- Carries a track frame at each end and passes through the hull of a tracked robot. Two per machine, 400 a year.
- Datum: the hull's middle; distances run outward along the shaft, the same on both sides.
- Hull walls: 2 mm steel, outer face at 170 mm. Their holes will be cut to suit, and the shaft is welded in.
- Track frame: its inner face bears on the shaft's end at 231 mm. The frame is 68 mm thick, with a hole through it on the shaft's axis, 16.5 mm in its plates and 16.2 mm in the sleeve between them, and must come off for repair.
- Worst load: 1,655 N upward at 265 mm, on one side or both.
- Room inside the hull: a radius of 15 mm about the axis.
- Outdoors, with shocks from rough ground.

One bar right through the hull lets the bending from one track pass to the other wall, which two stubs on 2 mm sheet couldn't do. At the wall the moment is 1,655 x 95 = 157 N m. A 25 mm bar has a section modulus of 1,534 mm³, so it sees 102 MPa. S355 leaves a margin of more than three for blows, and it welds well.

The bar is 462 mm long, so its ends meet the frames at 231 mm. Each end is drilled 38 mm deep and tapped M16, the largest screw that the frame's hole passes. That leaves 4.5 mm of wall round the thread. The tapped length ends outside the hull wall, so the section with the highest moment stays solid.

The frame bears on a ring 24 mm across outside and, at the hole in its plate, 16.5 mm inside, which is 239 mm². The screw is therefore tightened to 90 N m only. Its pull of about 28 kN presses the ring with 117 MPa, and the bending there, 1,655 x 34 = 56 N m, takes off 53 MPa at the edge, so the joint stays shut. The full torque of a class 12.9 screw, over 300 N m, would press the ring beyond the yield of S355.

Turning needs only facing, a 0.5 mm chamfer and the two tapped holes.

The part in build123d (millimetres):

```python
"""Cross shaft. Runs through the hull; each track frame is clamped to an end of it by a high-tensile M16 screw, which can be renewed"""

import math
from build123d import *

PLATE = 5
LEAD_IN = 0.5
TRACK_X = 265
CROSS_D = 25
FRAME_SCREW_D, CROSS_THREAD = 16, 38
FRAME_IN = 29
FRAME_OUT = FRAME_IN + PLATE


def rims(part, diameter, *levels):
    """The circular edges of that diameter about the z axis, at those levels."""
    return [e for e in part.edges().filter_by(GeomType.CIRCLE)
            if abs(2 * e.radius - diameter) < 0.01 and math.hypot(e.arc_center.X, e.arc_center.Y) < 0.01 and any(abs(e.arc_center.Z - z) < 0.01 for z in levels)]


end = TRACK_X - FRAME_OUT
with BuildPart() as shaft:
    Cylinder(CROSS_D / 2, 2 * end)
    chamfer(rims(shaft, CROSS_D, -end, end), LEAD_IN)
    with Locations(Plane.XY.offset(end), Plane.YX.offset(end)):
        Hole(FRAME_SCREW_D / 2, CROSS_THREAD)

result = shaft.part
```
